- Removable lid over the battery leg of a pallet robot, and the seat for a pallet's middle runner.
- Datum: x forward from the tail, y from the centre line.
- It rests on two steel walls whose inner faces are at y ±100 and outer faces at ±105; fork slots lie outside them. From x 510 forward a 6 mm doubler inside each wall brings the inner faces to ±94. At the tail a 10 mm cross plate, level with the walls, carries the lid's end. The head's cover starts at x 1,020, on a 35 mm cross beam that is level with the walls.
- The runner is 145 mm wide and centred. Half of 1,000 kg comes down through three blocks, each 145 long. The pallet stands 94 mm beyond the tail, so the rear block has only 51 mm of lid under it. The front block, from x 961 to 1,106, stands partly on the head's cover.
- The battery's top is 3 mm below the lid, from x 78 to 740, and must not be touched.
- A camera looks up at x 785; its round window is 22 mm.
- M5 threads at x 30, y ±93 and x 1,007, y ±87.
- A technician removes it for battery work. 1,000 a year.

The gap over the battery sets the thickness. One block brings 1,635 N over 145 mm of length, or 11.3 N/mm, across a 200 mm span. Taken as a strip, 4 mm of steel then bends by 1.3 mm and clears the battery. A 3 mm plate would bend by 3.1 and touch it. The stress at 4 mm is about 135 MPa, well inside S355. The rear block presses harder, with 1,635 N on 51 mm, but it stands at the tail's cross plate, which takes most of that. The front block has only 58.5 mm of lid under it, but its middle stands over the beam under the head's cover, which takes most of its load.

So the lid is a flat plate, 1,019.5 × 210 × 4 mm, laser cut. It covers both walls to their outer faces and stops 0.5 mm short of the head's cover. The tail corners are rounded to 4 mm.

Four countersunk M5 holes leave nothing for the runner to catch on, and four screws are quick to undo. The pallet's weight goes into the walls, not the screws.

The camera's window stands in a 24 mm hole with 1 mm of play all round.

The model, in OpenSCAD:

```openscad
// Middle deck.
//
// The origin is on the floor, 650 forward of the tail: the brief's x is this x plus 650. The lid's top is at z = 170.

$fn = 96;

DECK_Z = 170;
DECK_T = 4;
SEAM = 0.5;
TAIL_X = -650;
TAIL_R = 4;
SLOT_IN = 105;
SLOT_END = 370;
CAMERA_X = 135;
CAMERA_HOLE = 24;
FRAME_Z = DECK_Z - DECK_T;
FRAME_T = 5;
DOUBLER_T = 6;
SPINE_IN = SLOT_IN - FRAME_T - DOUBLER_T;
DECK_LUG = [26, 14];
SCREW = 5;
CLEAR = 5.8;
SINK = 2.24;  // ISO 10642 head over thread diameter
SIDES = [1, -1];
eps = 0.01;

MIDDLE_DECK_SCREWS = [
    for (s = SIDES) each [
        [SLOT_END - DECK_LUG[0] / 2, s * (SPINE_IN - DECK_LUG[1] / 2)],
        [TAIL_X + 30, s * (SLOT_IN - FRAME_T - DECK_LUG[1] / 2)]
    ]
];

// A hole down from z = 0.
module hole(d, depth) {
    translate([0, 0, -depth - eps])
        cylinder(d = d, h = depth + 2 * eps);
}

// A screw hole down from z = 0, with a 90 degree countersink.
module countersunk(m, clear, depth) {
    sink_depth = (SINK - 1) * m / 2;
    hole(clear, depth);
    translate([0, 0, -sink_depth])
        cylinder(r1 = m / 2, r2 = SINK * m / 2 + eps, h = sink_depth + eps);
}

module outline() {
    front = SLOT_END - SEAM;
    hull() {
        for (s = SIDES)
            translate([TAIL_X + TAIL_R, s * (SLOT_IN - TAIL_R)])
                circle(TAIL_R);
        translate([front - 1, -SLOT_IN])
            square([1, 2 * SLOT_IN]);
    }
}

difference() {
    translate([0, 0, FRAME_Z])
        linear_extrude(DECK_T)
            outline();

    translate([CAMERA_X, 0, DECK_Z])
        hole(CAMERA_HOLE, DECK_T);

    for (p = MIDDLE_DECK_SCREWS)
        translate([p[0], p[1], DECK_Z])
            countersunk(SCREW, CLEAR, DECK_T);
}
```
